Two chain pulleys at the head of a lifting mast turn on one fixed axle. The axle passes through a steel crosshead 55 mm wide, bored 36, where a set screw keeps it from turning. On each side a pulley runs on a ball bearing, 30 mm bore and 24 wide, centred 56 mm from the crosshead's middle; with the hydraulic relief valve open, each pulley presses down with up to 21.2 kN. At the right end a light cable wheel turns on an M8 shoulder screw, and its hub needs a face 74 mm from the middle. 300 a year.

The axle is a double cantilever, so the section at the crosshead's face decides. There, 21.2 kN × 28.5 mm = 604 N m, and a 36 mm diameter sees 132 MPa. That suits steel C45, turned from bar.

The middle is 35.96 mm, to slide into the crosshead, and 88 long. Its shoulders locate the inner rings of the bearings. The journals are 30.01 mm, a light press fit in rings that stand still. At the shoulder the load is only 12 mm away, so the thinner section sees 96 MPa.

Outside each bearing a groove of 28.6 mm takes a circlip. The ends lie 74 mm from the middle, which gives the cable wheel its face and leaves over 4 mm of metal outside each groove. The right end is tapped M8.

CAD program (build123d, mm):

```python
"""Pulley axle, drawn upright about its middle: the right end is at the top."""

import math
from functools import cache
from build123d import *

UP = (0, 0, 1)
DOWN = (0, 0, -1)
RIGHT = (1, 0, 0)
SIDES = (-1, 1)
BEARING_GRIP = 0.01
JOURNAL, PULLEY_BEARING = 30, (62, 24)  # bearing 3206
CLIP_GROOVE = (28.6, 1.6)
PULLEY_X = 56
AXLE_D = 36
CUT = Mode.SUBTRACT
BASE = (Align.CENTER, Align.CENTER, Align.MIN)


def tan(angle):
    return math.tan(math.radians(angle))


def span(pair):
    return pair[1] - pair[0]


def seat(at, way=UP):
    """A place whose z points along the way, and whose y points up if it can."""
    return Plane(at, x_dir=RIGHT if abs(Vector(way).Z) > 0.99 else Vector(UP).cross(Vector(way)), z_dir=way).location


def boss(d, length, points=((0, 0, 0),), way=UP, mode=Mode.ADD):
    """Round bosses that start at the points."""
    with Locations(*[seat(p, way) for p in points]):
        Cylinder(d / 2, length, align=BASE, mode=mode)


def disc(d, z, mode=Mode.ADD):
    boss(d, span(z), [(0, 0, z[0])], mode=mode)


def bores(d, depth, points, way):
    boss(d, depth, points, way, CUT)


PITCH = {3: 0.5, 4: 0.7, 5: 0.8, 6: 1, 8: 1.25, 10: 1.5, 12: 1.75, 16: 2}  # ISO 261 coarse
CORE = {3: 2.5, 4: 3.3, 5: 4.2, 6: 5, 8: 6.8, 10: 8.5, 12: 10.2, 16: 14}
RUN_OUT, DRILL_POINT = 3, 118  # pitches drilled past a blind thread; degrees


def drilled(d, depth, points, way):
    """Blind holes that end in the drill's point."""
    bores(d, depth, points, way)
    with Locations(*[seat(Vector(p) + Vector(way) * depth, way) for p in points]):
        Cone(d / 2, 0, d / 2 / tan(DRILL_POINT / 2), align=BASE, mode=CUT)


def tapped(d, depth, points, way):
    """Blind threads with their core holes."""
    drilled(CORE[d], depth + RUN_OUT * PITCH[d], points, way)
    bores(d, depth, points, way)


def end_edges(builder):
    levels = builder.edges().filter_by(GeomType.CIRCLE).group_by(Axis.Z)
    return levels[0] + levels[-1]


AXLE_SHOULDER, AXLE_CLIP = (PULLEY_X + k * PULLEY_BEARING[1] / 2 for k in SIDES)
AXLE_END = AXLE_CLIP + 6


@cache
def make_pulley_axle():
    with BuildPart() as axle:
        Cylinder((AXLE_D - 0.04) / 2, 2 * AXLE_SHOULDER)
        chamfer(end_edges(axle), 0.5)
        Cylinder((JOURNAL + BEARING_GRIP) / 2, 2 * AXLE_END)
        chamfer(end_edges(axle), 1)
        for z in (AXLE_CLIP, -AXLE_CLIP - CLIP_GROOVE[1]):
            disc(JOURNAL + 1, (z, z + CLIP_GROOVE[1]), CUT)
            disc(CLIP_GROOVE[0], (z, z + CLIP_GROOVE[1]))
        tapped(8, 16, [(0, 0, AXLE_END)], DOWN)
    return axle.part


result = make_pulley_axle()
```
